On a bench-mounted arm, a round foot turns in a socket and is locked by hand with this part. Distances are from the swivel axis, heights from the part's own axis, which is radial and level.

- It runs in a threaded hole: 8 mm, pitch 2 mm, ridges 0.85 mm deep and 0.45 mm wide at the crest, with 35 degree flanks, from radius 16 to an outer face at 32.4 mm.
- The foot is 31.6 mm across. A groove round it has a 45 degree lower flank, from radius 15.8 at 4.5 mm below the axis to radius 12.4 at 1.1 mm below. Its floor runs up from there to 2.3 mm above the axis, where the upper flank slopes out, also at 45 degrees.
- It must press on that flank only, pushing the foot down and, with at least 30 N, inward, from two fingers.
- Backed off, it must let the foot lift out.
- Room for the hand end: 9 mm around the axis, out to radius 50 mm.
- Indoors, up to 35 °C. 100 a year, no tooling.

The tip decides this screw. A 45 degree cone matches the groove's flank and turns the push into an inward and a downward force. It ends in a 3.4 mm flat, which meets the flank at radius 13.0 mm, still 0.6 mm short of the groove's floor. The shank is 20.6 mm long, so that 1.2 mm remains under the knob when the cone first bears. Without that gap the knob could seat before the foot is tight.

The knob is 11.6 mm across and 9 mm long, with 12 shallow flutes. Two fingers give it about 0.1 N m, and with friction at 0.3 in the thread and on the cone that makes about 35 N at the tip.

It is printed in PLA, knob down and solid, so the thread comes out round and needs no support. The crests are 7.6 mm across, which leaves 0.2 mm a side in the hole.

The part in CadQuery (millimetres):

```python
"""Lock screw, along z: the knob's inner face is z = 0, and the tip points to +z, toward the swivel axis.

When the cone first bears, z = 0 stands 33.6 mm from the swivel axis.
"""

from math import ceil, radians, sqrt, tan
import cadquery as cq

PLAY = 0.2  # a side, taken off the shaft
FLANK = 35  # of the thread: prints without drooping
LOCK_THREAD = (8, 2, 0.85, 0.45, 0.1)  # d, pitch, depth, crest, ease: 0.2 clear at crest and flank
LOCK_KNOB_D = 11.6
LOCK_KNOB_L = 9
LOCK_FLUTES = (12, 1.6, 0.4)
LOCK_KNOB_EDGE = 1
FLUTE_RUNOUT = 1
LOCK_TIP_D = 3.4
FOOT_BITE = 2.8  # how deep the tip stands in the foot's groove
LOCK_GAP = 1.2  # under the knob when the cone first bears
SOCKET_D = 32
BOSS_REACH = 32.4
LOCK_L = BOSS_REACH + LOCK_GAP - (SOCKET_D / 2 - PLAY - FOOT_BITE)


def threaded_rod(thread, length, play=0.0):
    """A right-hand thread along z, with a crest on +x at z = 0. It runs on past z = 0 and z = length."""
    d, pitch, depth, crest_width, ease = thread
    root, crest, turns = d / 2 - depth - play, d / 2 - play, ceil(length / pitch)
    out = crest + pitch / 40
    narrow = crest_width / 2 + ease
    wide = narrow + (out - root) * tan(radians(FLANK))
    path = cq.Wire.assembleEdges(
        [
            cq.Wire.makeHelix(pitch, pitch, root, center=cq.Vector(0, 0, (turn + 0.5) * pitch)).Edges()[0]
            for turn in range(-2, turns + 1)
        ]
    )
    groove = (
        cq.Workplane("XZ", origin=(0, 0, -1.5 * pitch))
        .polyline([(root, -narrow), (out, -wide), (out, wide), (root, narrow)])
        .close()
        .sweep(path, isFrenet=True, transition="transformed")
    )
    return (
        cq.Workplane("XY", origin=(0, 0, -pitch / 3))
        .circle(crest)
        .extrude(length + 2 * pitch / 3)
        .rotate((0, 0, 0), (0, 0, 1), 100)
        .cut(groove)
    )


def shank(thread, length, tip_d):
    """A male thread from z = 0, with a 45 degree point."""
    outer = thread[0] / 2
    tip = tip_d / 2
    return (
        cq.Workplane("XZ")
        .polyline([(0, 0), (outer, 0), (outer, length - outer + tip), (tip, length), (0, length)])
        .close()
        .revolve(360, (0, 0, 0), (0, 1, 0))
        .intersect(threaded_rod(thread, length, PLAY))
    )


def knob(d, length, edge, flutes):
    """A fluted grip under z = 0."""
    count, flute_d, depth = flutes
    r = flute_d / 2
    end = (length - edge - FLUTE_RUNOUT) / 2
    straight = end - r
    mid = r * sqrt(0.5)
    flute = (
        cq.Workplane("XZ")
        .moveTo(0, -end)
        .threePointArc((mid, -straight - mid), (r, -straight))
        .lineTo(r, straight)
        .threePointArc((mid, straight + mid), (0, end))
        .close()
        .revolve(360, (0, 0, 0), (0, 1, 0))
        .val()
    )
    cutters = (
        cq.Workplane("XY", origin=(0, 0, (edge - FLUTE_RUNOUT - length) / 2))
        .polarArray((d + flute_d) / 2 - depth, 180 / count, 360, count)
        .eachpoint(lambda loc: flute.moved(loc), True)
    )
    return (
        cq.Workplane("XY")
        .circle(d / 2)
        .extrude(-length)
        .faces("<Z")
        .edges()
        .chamfer(edge)
        .cut(cutters)
    )


result = knob(LOCK_KNOB_D, LOCK_KNOB_L, LOCK_KNOB_EDGE, LOCK_FLUTES).union(
    shank(LOCK_THREAD, LOCK_L, LOCK_TIP_D)
)
```
